The right ear of a toy leopard should catch the glow of a lit crest beside it, and a child clicks it on by hand. It sits on a peg of the head, 6.6 mm wide, 5 thick and 8 high, that leans 18 degrees outward and 18 back. A spring finger on the peg's outer side has a barb 0.5 mm proud, which catches 6 mm above the root. Round the root the head forms a mound, 8.6 mm wide on top and sloping away. From the root, the toy's size limits leave about 24 mm upward and 32 mm outward. The ear's hollow faces forward, turned 12 degrees outward from the peg. A finger may push it rearward with 20 N at the tip. We build 100,000 toys a year.

Clear polycarbonate picks up the crest's light and stands a child's push. The ear is a cup with a 1.6 mm wall, about 36 mm wide and 6.5 mm deep. Its curved rim stiffens it, where a flat plate of that thickness would bend at the root. Along the inner edge the rim rolls into a fold, grooved from behind to thin its wall. The fold is up to 6.8 mm across, so a groove 2 mm wide throughout would leave its inner flank up to 3.2 mm thick, twice the wall, and it might sink. The top 8 mm of the fold, 4.2 to 5.8 mm across, would sink sooner if it were solid. So the groove widens with the fold, to 3.6 mm at the thickest place, and runs on to 1.6 mm from the fold's upper end; 1.6 mm stays on either side and at the end.

A thick post, tapered at the top, stands in the cup and holds the socket. The socket is 0.05 mm wider than the peg, with a slight taper, so the ear doesn't rattle, and it is square to the peg while the cup is turned by 12 degrees. A window on its outer side takes the barb, with its ledge at 5.9 mm.

The foot is cut to the mound, so the ear also rests on the head. One slide from below forms the socket; core and cavity form the rest.

CAD program (CadQuery, mm):

```python
"""Right ear. The origin lies at the peg's root, z runs up the leaning peg, and the hollow faces -y. It is built as a left ear, with outward at +x, and mirrored at the end."""

import math
import cadquery as cq

WALL = 1.6
DRAFT = 1
EAR_BACK, EAR_TURN = 18, 12
EAR_RIM = [(-13.2, -3.5), (-13, 5.8), (-9.1, 14.2), (-2.9, 22.8), (4.8, 28.2), (12.3, 28), (19.2, 21.2), (22.4, 10.6), (22.6, 1), (20.5, -2.8), (12, -5), (0, -10), (-10, -9.5)]
EAR_CUP, EAR_DEEP = (3, 5), 6.5
EAR_FOLD = [(-11.2, -5, 2.7), (-10.4, 3.9, 3.2), (-6.6, 12.3, 3.4), (-1.1, 20.3, 2.9), (5.1, 26, 2.1)]  # (x, z, half width) along the rolled inner edge
EAR_POST, EAR_POST_HIGH, MOUND = [(5.4, 0), (4.6, 2.8), (0.6, 4), (-3.3, 4.5)], 12.6, (15, 8.6, 3.4)  # half of the post's section
EAR_PEG, EAR_PEG_BACK, EAR_CATCH = (6.6, 5, 8), 0.7, 6

# The head's frame, as seen from the ear
HEAD = (
    cq.Location((0, 0, 0), (0, 0, 1), -EAR_TURN)
    * cq.Location((0, EAR_PEG_BACK - EAR_PEG[1] / 2, 0))
    * cq.Location((0, 0, 0), (1, 0, 0), EAR_BACK)
)


def tan(degrees):
    return math.tan(math.radians(degrees))


def curve(points, grow=0.0):
    """A closed, flowing outline through points that run anticlockwise, grown all round."""
    line = cq.Edge.makeSpline([cq.Vector(x, y, 0) for x, y in points], periodic=True)
    count = 3 * len(points)
    spots = [line.positionAt(k / count) + line.tangentAt(k / count).cross(cq.Vector(0, 0, 1)) * grow for k in range(count)]
    return cq.Wire.assembleEdges([cq.Edge.makeSpline(spots, periodic=True, parameters=list(range(count + 1)))])


def bar(tip, wide, high, length, draft):
    """A block that is true at the tip, and thicker toward the root."""
    grow = 2 * tan(draft) * abs(length)
    return tip.rect(wide, high).workplane(offset=length).rect(wide + grow, high + grow).loft(ruled=True)


def ear_cup(wall=0.0):
    """The cup of the ear, from its rim back to the flat floor in which the post lies."""
    levels = [(-EAR_DEEP, 1), (-EAR_DEEP * 0.6, 0.93), (-EAR_DEEP * 0.25, 0.79), (0.4, 0.58), (WALL / 2 + 0.1, 0.36)]
    rims = []
    for k, (y, size) in enumerate(levels):
        points = [(EAR_CUP[0] + (x - EAR_CUP[0]) * size, EAR_CUP[1] + (z - EAR_CUP[1]) * size) for x, z in EAR_RIM[::-1]]
        plane = cq.Plane((0, y - wall * (0, 0.45, 0.8, 1.05, 1.1)[k], 0), (1, 0, 0), (0, -1, 0))
        rims.append(curve(points, -wall * (1, 0.9, 0.6, 0.25, 0)[k]).moved(cq.Location(plane)))
    return cq.Workplane(obj=cq.Solid.makeLoft(rims))


def under_ear():
    """The head's outline at its seam, with the mound, in the ear's own frame."""
    foot, top, high = MOUND
    line = [(-30, 1), (-foot / 2 - 1, -high + 1.1), (-top / 2 - 0.2, 0), (top / 2 + 0.2, 0), (foot / 2 + 1, -high + 0.9), (18, -5.5), (30, -11), (30, -30), (-30, -30)]
    head = cq.Workplane("XZ").polyline(line).close().extrude(30, both=True)
    return cq.Workplane(obj=head.val().moved(HEAD))


def fold_rib(frame, out, high):
    """A section of the fold: slightly wider at its foot, with two rounded corners at the top."""
    radius = out * 0.8
    side = cq.Vector(-0.2, high + 5, 0).normalized()
    half = math.acos(-side.x) / 2
    back = radius * math.tan(half)
    inward = (cq.Vector(-1, 0, 0) - side).normalized() * (radius / math.cos(half) - radius)
    x1, y1 = out - side.x * back, high - side.y * back
    x2, y2 = out + inward.x, high + inward.y
    x3 = out - back
    return (
        cq.Workplane(frame)
        .moveTo(-out - 0.2, -5)
        .lineTo(out + 0.2, -5)
        .lineTo(x1, y1)
        .threePointArc((x2, y2), (x3, high))
        .lineTo(-x3, high)
        .threePointArc((-x2, y2), (-x1, y1))
        .close()
        .val()
    )


def ear_fold(wall=0.0):
    """The rolled inner edge of the ear; with a wall, the groove behind it, which leaves one wall on either side and at the upper end."""
    way = cq.Vector(EAR_FOLD[-1][0] - EAR_FOLD[0][0], 0, EAR_FOLD[-1][1] - EAR_FOLD[0][1])
    ribs = []
    for x, z, wide in EAR_FOLD:
        frame = cq.Plane((x, 0, z), way.cross(cq.Vector(0, 1, 0)), way)
        ribs.append(fold_rib(frame, wide - wall, EAR_DEEP + wide * 0.55 - wall))
    fold = cq.Workplane(obj=cq.Solid.makeLoft(ribs))
    if wall:
        fold = fold.cut(cq.Workplane(frame).workplane(offset=-wall).rect(40, 40).extrude(wall + 5))
    return fold


def ear_post():
    corners = EAR_POST + [(-x, -y) for x, y in EAR_POST]
    sections = [
        cq.Wire.makePolygon([cq.Vector(x * size, EAR_PEG_BACK + y * size, z) for x, y in corners], close=True)
        for z, size in ((-4, 1.35), (2.5, 1.05), (EAR_POST_HIGH - 2.2, 1), (EAR_POST_HIGH, 0.55))
    ]
    return cq.Workplane(obj=cq.Solid.makeLoft(sections, True))


def ear_socket(below=5):
    wide, thick, high = EAR_PEG
    tip = cq.Workplane("XY", origin=(0, EAR_PEG_BACK, high + 2.2))
    socket = bar(tip, wide + 0.05, thick + 0.05, -(high + 2.2 + below), 0.55)
    return socket.rotate((0, 0, 0), (0, 0, 1), -EAR_TURN)


def ear_window():
    """Beside the socket, for the peg's barb."""
    out = EAR_PEG[0] / 2
    low, high = 2, EAR_PEG[2] + 2.3
    ledge = cq.Workplane("XY", origin=(0, 0, EAR_CATCH - 0.1)).rect(40, 40).extrude(20 - EAR_CATCH + 0.1)
    tip = cq.Workplane("XZ", origin=(out + 0.85, 6, (low + high) / 2))
    return bar(tip, 3.1, high - low, 14, DRAFT).intersect(cq.Workplane(obj=ledge.val().moved(HEAD)))


def make_left_ear():
    front = cq.Workplane("XZ", origin=(0, -EAR_DEEP / 2, 0)).rect(80, 80).extrude(20)
    return (
        ear_cup()
        .union(ear_fold().intersect(front))
        .cut(ear_cup(WALL).cut(ear_fold()))
        .union(ear_post())
        .cut(ear_fold(WALL))
        .cut(under_ear())
        .cut(ear_socket())
        .cut(ear_window())
    )


result = make_left_ear().mirror("YZ")
```
